Brake dust and salt water must not reach the sliding surface of a caliper's piston, which moves forward up to 15 mm as the pads wear. With the piston home and distances taken back from its front face, the piston is 33.92 mm across with a 29 mm neck from 4 to 6.5 mm, while the body around it has a 42 mm bore from 3 to 16 mm, with a groove 45 mm across from 9 to 12 mm. The cover has to stay sealed at both ends over the whole travel, fold back into that gap when the piston is wound home, and stand −40 to 120 °C and spilt brake fluid; output is 50,000 calipers a year, with one in each.

The gap is only 4 mm wide, so the cover is a bellows folded along the piston, with a bead at each end.

Its walls are 0.8 mm thick, with 0.7 mm between the folds. Two folds give about 21 mm of wall. At 15 mm of travel the ends of that wall are about 17 mm apart, so it unrolls and doesn't stretch. Folded, it lies between 34.2 and 41.8 mm across and clears both piston and bore. Its back is 15.5 mm behind the piston's face, just short of the bore's end.

The inner bead has a 27.4 mm bore on the 29 mm neck and is 2.8 mm thick in a 2.5 mm groove, so it grips on three sides. The outer bead is 45.4 mm across and 3.4 mm wide, in a groove of 45 by 3 mm.

It is compression moulded in EPDM, which can be stripped off the mould rings that form the folds.

CAD program (OpenSCAD, mm):

```openscad
// Piston boot. Two folds, which unroll to 21 mm as the pads wear.
//
// z points back into the body; z = 0 is the front edge of the piston's neck, 4 mm behind the piston's front face.

$fn = 96;

corners = [[13.7, -0.15], [17.9, -0.15, 1], [17.9, 10.7, 0.34], [18.6, 10.7, 0.34], [18.6, 2, 1.14], [20.9, 2, 1.14], [20.9, 4.8], [22.7, 4.8], [22.7, 8.2],
           [20.1, 8.2], [20.1, 2.8, 0.34], [19.4, 2.8, 0.34], [19.4, 11.5, 1.14], [17.1, 11.5, 1.14], [17.1, 2.65], [13.7, 2.65]];

function xy(c) = [c[0], c[1]];
function unit(v) = v / norm(v);

// Quarter arc in the square corner p, between the directions u (back) and v (onward).
function arc(p, u, v, r) =
    let (steps = $fn / 4)
    [for (i = [0 : steps])
        let (t = 90 * i / steps)
        p + r * (u * (1 - sin(t)) + v * (1 - cos(t)))];

// A face from square corners [x, y] or [x, y, radius].
module outline(corners) {
    n = len(corners);
    polygon([
        for (i = [0 : n - 1])
            let (
                p = xy(corners[i]),
                u = unit(xy(corners[(i + n - 1) % n]) - p),
                v = unit(xy(corners[(i + 1) % n]) - p)
            )
            each len(corners[i]) > 2 ? arc(p, u, v, corners[i][2]) : [p]
    ]);
}

rotate_extrude($fn = 180)
    outline(corners);
```
